The blades of a drone's propeller swing on their bolts so that they can fold. The bolt's nut must be fully tight, yet the blade must still turn with a light, steady drag.

Datum: the hub's upper face, on the bolt's axis.
- Bolt: 8 mm ground shoulder, clamping the hub below to a plate above with an M6 lock nut.
- Stacked on the hub between them: a wave washer 10.2 mm in bore (1.23 mm high when free, 30 N at 0.8 mm), a 0.2 mm shim, a 0.5 mm nylon washer, the 12 mm blade root and another 0.5 mm nylon washer.
- The root has a bronze bush, 10 mm bore and 11.8 mm long.
- Blade pull: 5.6 kN at full speed.
- Rain and farm chemicals.
- Yearly need: 5,400.

A tight nut and a free blade only go together if something solid carries the clamp force past the blade. That is this sleeve: hub, sleeve and plate are drawn up hard, and the blade turns on the outside.

Its length sets the drag. The shim, washers and root add up to 13.2 mm. Another 0.8 mm for the wave washer gives 30 N, so the sleeve is 14.0 mm long.

It is turned from 303 stainless bar, against rust, and its bore is reamed to 8 mm. Outside it measures 9.95 mm, 0.05 mm under the bush. The blade's pull presses on it with 5,600 / (10 x 11.8) = 47 MPa, and only while the blade hardly moves. The wall is just under 1 mm, or 27 mm² of section, so the nut needs a set torque that doesn't crush it. 303 bar may yield at 190 MPa, which is about 5 kN here, and the usual 10 N·m on an M6 nut pulls with 10 / (0.2 x 0.006) = 8,300 N. Tighten it to 5 N·m above the lock nut's running torque: that gives about 4,200 N, or 150 MPa in the sleeve. It is tight enough, because the bolt's shoulder carries the blade's pull.

The part in FreeCAD (millimetres):

```python
"""Blade sleeve."""

import FreeCAD as App
import Part
from FreeCAD import Vector

CAP_TOP = 91
HUB_TOP = CAP_TOP + 9
EYE_T = 12
SHIM_T = 0.5
WAVE_GAP = 0.8
WAVE_SHIM = 0.2
SHOULDER_SCREW_D = 8  # shoulder diameter, h8
BOLT_D = SHOULDER_SCREW_D
BLADE_BORE = 10
BLADE_Z = HUB_TOP + WAVE_GAP + WAVE_SHIM + SHIM_T + EYE_T / 2
PLATE_Z = BLADE_Z + EYE_T / 2 + SHIM_T

bore = BOLT_D
d = BLADE_BORE - 0.05
length = PLATE_Z - HUB_TOP

ring = Part.makeCylinder(d / 2, length).cut(Part.makeCylinder(bore / 2, length))

result = ring
Part.show(result)
```
